This panel closes the left side of a desk-shaped machine cabinet and lets in the air that a fan draws out at the rear.

Datum: y back from the desk's front, z up from the lower edge of the cabinet's skins, in mm.
- The front skin wraps round the corner and ends at y 26. The desk top's flange hangs down to z 600. The frame ends at y 878.
- The frame has M5 threads at y 196.5, 540 and 858, each at z 149 and z 489. It is a weldment, so its holes vary.
- Switchgear stands inside at z 15 to 295 and needs the air.
- The fan's outlet opens 31 cm²; the inlets should not throttle it.
- The panel needs its own earth connection.
- It is removed for service by one person.
- 100 a year.

The panel has to fill a flat opening, breathe and come off easily. A plain 1.5 mm steel sheet does this, laser cut and powder coated. It measures 853 x 599.5 mm and weighs about 6 kg. It leaves 0.5 mm to the front skin and to the desk top's flange, and runs 1.5 mm past the frame at the rear to cover the corner.

Six screws hold it, at the frame's threads. The holes are 6.5 mm for M5, so the panel can be shifted until its gaps are even.

Air enters through two fields of eight slots, 90 x 5 mm, midway between the posts and centred at z 200, level with the switchgear. Together they open 71 cm², more than twice the fan's outlet. A 5 mm hole at y 700, z 460 takes a pressed-in earth stud.

CAD program (OpenSCAD, mm):

```openscad
// Side panel: x = 0 is its outer face, y counts from the desk's front, and z from the floor, 100 mm below the brief's datum.

$fn = 96;

CLEAR_5 = 5.5; // ISO 273 medium
DESK_D = 880;
DESK_Z = 730;
SKIRT_Z = 100; // lower edge of the skins, top of the castors
TOP_T = 2;
SKIN = 1.5;
SEAM_Z = 700; // desk top's side flanges end here
SEAM = 0.5;
RETURN_Y = 26;
TUBE = 40;
PAD_T = 10;
FRAME_TOP = DESK_Z - TOP_T;
REAR_Y = DESK_D - TOP_T;
KNEE_Y = 175;
POST_Y = [KNEE_Y + SKIN + TUBE / 2, 540, REAR_Y - TUBE / 2];
LOW_Z = SKIRT_Z + PAD_T + TUBE / 2;
HIGH_Z = FRAME_TOP - TUBE / 2;
POST_Z = (HIGH_Z + LOW_Z) / 2;
POST_HOLES = [-170, 170];
VENT_L = 90;
VENT_W = 5;
VENT_PITCH = 14;
STUD_D = 5;
SIDE_STUD = [700, 560];

SIDE_SCREWS = [for (y = POST_Y, z = POST_HOLES) [y, POST_Z + z]];

module holes(points, d) {
    for (p = points)
        translate(p)
            circle(d = d);
}

// A rectangle with round corners.
module slab(u, v, radius) {
    translate([u[0] + radius, v[0] + radius])
        offset(r = radius)
            square([u[1] - u[0] - 2 * radius, v[1] - v[0] - 2 * radius]);
}

module slot(length, width) {
    hull()
        for (side = [-1, 1])
            translate([side * (length - width) / 2, 0])
                circle(d = width);
}

module vents(middles, rows) {
    for (m = middles, i = [0 : rows - 1])
        translate([m[0], m[1] + (i - (rows - 1) / 2) * VENT_PITCH])
            slot(VENT_L, VENT_W);
}

module side_panel_blank() {
    rotate([90, 0, 90])
        linear_extrude(height = SKIN)
            difference() {
                slab([RETURN_Y + SEAM, REAR_Y + SKIN], [SKIRT_Z, SEAM_Z - SEAM], 2);
                holes(SIDE_SCREWS, CLEAR_5 + 1);
                holes([SIDE_STUD], STUD_D);
                vents([for (i = [0 : len(POST_Y) - 2]) [(POST_Y[i] + POST_Y[i + 1]) / 2, 300]], 8);
            }
}

side_panel_blank();
```
